A delivery robot must notice when its front touches a foot or a chair. This part is what touches first.
- Datum: floor under the drive axle's middle, y rearward.
- It sits on the front skirt, whose lower edge is at z = 34 at the sides and rises to 36 at the nose. From that edge up to z = 55, its face runs from y = -250 to -253 at the nose, and from x = ±242 to ±247 at the sides. Higher up, the skirt reaches y = -260.6.
- A bought contact strip, 15 mm high and 3 mm thick, lies on that face from z = 40 to 55. It runs round the nose and ends at y = -130 on both sides. A light touch must close it.
- The robot creeps at 0.1 m/s near obstacles and needs 6 mm to stop after contact.
- Round covers begin at z = 62 on the sides; the rear skirt begins at y = -85.
- Shoes, mop water and cleaner reach it. 3,000 a year.

The part has to pass on a light touch and then keep yielding for 6 mm. A solid strip would be too stiff, so this is a hollow section in EPDM, which stands water and cleaner.

The outer wall is about 2 mm thick. It bulges most at z = 46, where the nose reaches y = -268, nearly 8 mm ahead of the skirt's foremost point. A rib 2.5 mm thick runs along the inside at mid-height of the strip and rests on it. A touch goes straight through the rib to the strip; then the rib folds and the hollow gives way.

Above and below the strip, 2 mm thick flanges lie on the skirt for bonding. The upper one has about 5 mm of skirt behind it. The lower one reaches down past the skirt's edge: at the nose only its upper 4 mm are bonded, and the nearly 5 mm below them hang free. The section ends at z = 61, just under the round covers, and stops 2 mm short of the rear skirt. Behind the strip's ends at y = -130, the last 43 mm on each side are solid: they close the hollow, but they sense nothing and hardly yield.

It is compression moulded. The hollow is open toward the skirt, so the soft part can be stripped off a plain core.

The part in build123d (millimetres):

```python
"""Bumper. A hollow safety edge: a touch goes through its rib into the strip, and the rib then folds."""

import functools
import math
from build123d import *

FAR = 700  # cutters reach this far
WAIST_Y = -85  # the widest place, where the skirts part
FRONT_PLAN = [(1, 0), (0.993, 0.4), (0.985, 0.76), (0.81, 0.98), (0.43, 1), (0, 1)]  # Bezier poles of a quarter of the plan
REAR_PLAN = [(1, 0), (0.988, 0.49), (0.93, 0.83), (0.81, 1), (0.59, 1), (0, 1)]
BASE_HALF, BASE_FRONT, BASE_REAR = 254, -261, 265
BASE_ROWS = [  # half width, front y, rear y, height at the front, height at the rear
    (241, -248, 250, 28, 28), (247, -253.5, 257, 55, 54), (251, -257.5, 261.5, 88, 83), (253.3, -260, 264, 123, 112), (253.8, -260.6, 264.6, 157, 140),
    (253.4, -258.5, 264.3, 186, 162), (252.9, -252, 263.9, 209, 178), (252.4, -239, 263.5, 230, 192), (251.9, -221, 262.7, 247, 204),
    (250, -205, 260.5, 257, 214), (245, -191, 255, 263, 221.5), (235, -176, 244, 266, 226.5), (221, -158, 227, 265.3, 229.2)]
BUMPER_ROWS = [  # height and inset from the base's plan; then how much it swells toward the nose, to stand 8 ahead of the skirt
    (31, 14, 0), (33, 5, 3), (38, 0, 4.5), (46, -2.5, 4.8), (54, -1.5, 4.5), (59, 2, 2.5), (61, 8, 0)]
BUMPER_ROOM = [(33.5, 12, 0), (35, 6, 3), (39.3, 1.7, 4.5), (46, -0.5, 4.8), (53.3, 0.4, 4.5), (57.5, 3.3, 2.5), (59, 8, 0)]  # its hollow
BUMPER_FOOT, BUMPER_RIB = 2, 2.5  # flanges that are bonded to the skirt, and the rib that presses the strip
STRIP_Z, STRIP_T, STRIP_END = (40, 55), 3, WAIST_Y - 45  # contact strip


def slab(x=(-FAR, FAR), y=(-FAR, FAR), z=(-FAR, 2 * FAR)):
    return Solid.make_box(x[1] - x[0], y[1] - y[0], z[1] - z[0], Plane((x[0], y[0], z[0])))


def faired(rows):
    """Twice as many rows, on a smooth curve that they guide."""
    fine = [rows[0]]
    for a, b, c in zip(rows, rows[1:], rows[2:]):
        fine += [[(p + q) / 2 for p, q in zip(a, b)], [(p + 6 * q + r) / 8 for p, q, r in zip(a, b, c)]]
    return fine + [[p + (q - p) * f for p, q in zip(*rows[-2:])] for f in (0.5, 0.75, 0.9, 1)]


def inward(profile, wall):
    """A rising profile of (distance out, height), moved into the material by wall."""
    moved = []
    for k, (out, z) in enumerate(profile):
        (out0, z0), (out1, z1) = profile[max(k - 1, 0)], profile[min(k + 1, len(profile) - 1)]
        run = math.hypot(out1 - out0, z1 - z0)
        moved.append((out - wall * (z1 - z0) / run, z + wall * (out1 - out0) / run))
    return moved


def plan(half, front, rear, z_front, z_rear):
    """The base's outline, in a plane that may slope from front to rear."""
    def pole(side, u, y):
        return side * half * u, y, z_front + (z_rear - z_front) * (y - front) / (rear - front)
    quarters = ((1, FRONT_PLAN, front, 1), (-1, FRONT_PLAN, front, -1), (-1, REAR_PLAN, rear, 1), (1, REAR_PLAN, rear, -1))
    return Wire([Edge.make_bezier(*[pole(side, u, WAIST_Y + (end - WAIST_Y) * v) for u, v in poles[::way]]) for side, poles, end, way in quarters])


def level_plan(z, inset, nose=0):
    return plan(BASE_HALF - inset, BASE_FRONT + inset - nose, BASE_REAR - inset, z, z)


@functools.cache
def base_body(wall=0):
    """The base's skin, or what lies deeper than wall under it."""
    rows = faired(BASE_ROWS)
    sides = inward([(r[0], (2 * r[3] + r[4]) / 3) for r in rows], wall)
    fronts = inward([(-r[1], r[3]) for r in rows], wall)
    rears = inward([(r[2], r[4]) for r in rows], wall)
    return Solid.make_loft([plan(s[0], -f[0], r[0], f[1], r[1]) for s, f, r in zip(sides, fronts, rears)])


def strip_room(more=0):
    return base_body(-STRIP_T) & slab(y=(-FAR, STRIP_END + more), z=(STRIP_Z[0] - more, STRIP_Z[1] + more))


middle = sum(STRIP_Z) / 2
room = Solid.make_loft([level_plan(*row) for row in BUMPER_ROOM]) & slab(y=(-FAR, STRIP_END))
with BuildPart() as bumper:
    add(Solid.make_loft([level_plan(*row) for row in BUMPER_ROWS]))
    add(slab(y=(WAIST_Y - 2, FAR)), mode=Mode.SUBTRACT)
    add(room.cut(base_body(-BUMPER_FOOT), slab(z=(middle - BUMPER_RIB / 2, middle + BUMPER_RIB / 2))), mode=Mode.SUBTRACT)
    add(strip_room(0.3), mode=Mode.SUBTRACT)
    add(base_body(-0.1), mode=Mode.SUBTRACT)

result = bumper.part
```
